One coil bobbin in a guitar pickup is screwed down onto a plate but is supported on one side only. Design the piece that supports the other side.

Measure from the line of the bobbin's two screws, which are 41.6 mm apart. On one side the bobbin rests on a magnet 3 mm thick, whose edge is 2.4 mm from the line. On your side, steel poles reach 2.4 mm from the line over a length of 57 mm, and a bend in the plate starts at 7.6 mm. The bobbin's underside covers all the room between.

Expect up to 50 N downward from a hand on the pickup. The piece must not carry magnetic flux away from the poles. The finished pickup is dipped once in wax at 62 °C. We build 30,000 a year.

The support only has to match the magnet's 3 mm and stay out of the magnetic circuit. A plain bar of maple does both. It is sawn from planed strip, so it needs no mould.

The free room runs from 2.4 to 7.6 mm off the screw line. A bar 4 mm wide, centred 5 mm out, leaves 0.6 mm on each side, which is enough to lay it in by hand. With support on both sides of the screws, tightening them no longer tips the bobbin.

I make it 52 mm long, so the support extends past both screws. The 50 N load gives 50 / (52 x 4) = 0.24 MPa, which is negligible for maple even across the grain. Clamping alone holds it, so it has no holes and fits either way up.

CAD program (OpenSCAD, mm):

```openscad
// Spacer. The origin is the middle of its underside, 5 mm out from the line of the bobbin's screws.

$fn = 96;

MAGNET_T = 3;
SPACER_L = 52;
SPACER_W = 4;

module spacer() {
    translate([-SPACER_L / 2, -SPACER_W / 2, 0])
        cube([SPACER_L, SPACER_W, MAGNET_T]);
}

spacer();
```
